A spring-applied brake stops a motor shaft through a friction disc. This part carries the torque from the disc to the shaft while letting the disc slide.

Datum: the shaft's shoulder; distances run rearward.

- Shaft seat 24.98 mm diameter. A circlip groove begins at 24 mm.
- Parallel key 8 x 7 x 20 mm, centred at 12 mm, sunk 4 mm into the shaft.
- The disc lies between 19 and 25 mm and must slide 0.2 mm freely. It arrives from the rear, unseen, during assembly.
- A fixed plate with a 50 mm bore surrounds the shaft from 15.2 to 19 mm.
- A non-turning armature with a 36 mm bore begins at 25 mm.
- Torque: 24 N m, up to 27 N m with a fresh lining, both ways.
- The disc is of moulded friction material, so tooth pressure must stay low.
- Dry, about 100 °C. 6,000 a year.

Low tooth pressure on a moulded disc means many teeth at a large radius. The plate's 50 mm bore sets the limit. A 30° involute spline of module 2 with 22 teeth is 46 mm over the tips and clears the plate by 2 mm.

Teeth and keyway run straight through, so the part is pressed and sintered with both in place, and no teeth are cut. Turning then faces it to length and finishes the bore.

It is 24 mm long and fills the seat from shoulder to circlip, which leaves 1 mm to the armature. The keyway's corners lie 16.3 mm from the axis and the tooth roots at 20.8 mm, so 4.5 mm of wall remains. At 27 N m the key's side carries about 2,000 N over 40 mm², or 50 N/mm².

A chamfer on the rear tooth tips guides the disc on. A mouth of the same size, 0.8 mm, at the front of the bore leads the hub onto the shaft and clears the radius that a turning tool leaves at the shoulder.

CAD program (CadQuery, mm):

```python
"""Brake hub."""

import math
import cadquery as cq

KEY_W = 8
KEY_H = 7
KEY_DEPTH = 4
HUB_BORE = 25
HUB_L = 24
HUB_MODULE = 2
HUB_TEETH = 22
HUB_EDGE = 0.8


def polar(radius, angle):
    return radius * math.cos(math.radians(angle)), radius * math.sin(math.radians(angle))


def half_section(*points):
    """A closed outline of (radius, z) points, to be revolved about z."""
    return cq.Workplane("XZ").polyline(points).close()


def spline_outline(play=0.0, clearance=0.0):
    """The hub's involute spline, 30 degrees; the friction disc's bore is the same with play on the flanks and clearance at tip and root."""
    pitch, alpha = HUB_MODULE * HUB_TEETH / 2, math.radians(30)
    base, root, tip = pitch * math.cos(alpha), HUB_ROOT_R + clearance, HUB_TIP_R + clearance
    involute = lambda a: math.tan(a) - a
    half = lambda r: math.degrees(math.pi / 2 / HUB_TEETH + play / pitch + involute(alpha) - involute(math.acos(base / r)))
    step = 360 / HUB_TEETH
    teeth = cq.Workplane("XY").moveTo(*polar(root, -half(root)))
    for a in (k * step for k in range(HUB_TEETH)):
        teeth = (
            teeth.threePointArc(polar(pitch, a - half(pitch)), polar(tip, a - half(tip)))
            .threePointArc(polar(tip, a), polar(tip, a + half(tip)))
            .threePointArc(polar(pitch, a + half(pitch)), polar(root, a + half(root)))
            .threePointArc(polar(root, a + step / 2), polar(root, a + step - half(root)))
        )
    return teeth.close()


def hub_bore(d):
    key_reach = HUB_BORE / 2 + KEY_H - KEY_DEPTH + 0.3
    keyway = cq.Workplane("XY").center(0, -key_reach / 2).rect(KEY_W + 0.04, key_reach).extrude(HUB_L)
    return cq.Workplane("XY").circle(d / 2).extrude(HUB_L).union(keyway)


HUB_TIP_R, HUB_ROOT_R = HUB_MODULE * (HUB_TEETH / 2 + 0.5), HUB_MODULE * (HUB_TEETH / 2 - 0.6)
HUB_LEAD_IN = [(HUB_TIP_R - HUB_EDGE, HUB_L), (HUB_TIP_R + 0.3, HUB_L - HUB_EDGE - 0.3)]
HUB_MOUTH = [(HUB_BORE / 2 + HUB_EDGE, 0), (HUB_BORE / 2 - 0.3, HUB_EDGE + 0.3)]  # leads the hub on, and clears the fillet at the shaft's shoulder

hub = (
    spline_outline()
    .extrude(HUB_L)
    .cut(hub_bore(HUB_BORE))
    .cut(half_section(*HUB_LEAD_IN, (HUB_LEAD_IN[1][0], HUB_L)).revolve(360, (0, 0, 0), (0, 1, 0)))
    .cut(half_section(*HUB_MOUTH, (HUB_MOUTH[1][0], 0)).revolve(360, (0, 0, 0), (0, 1, 0)))
)

result = hub
```
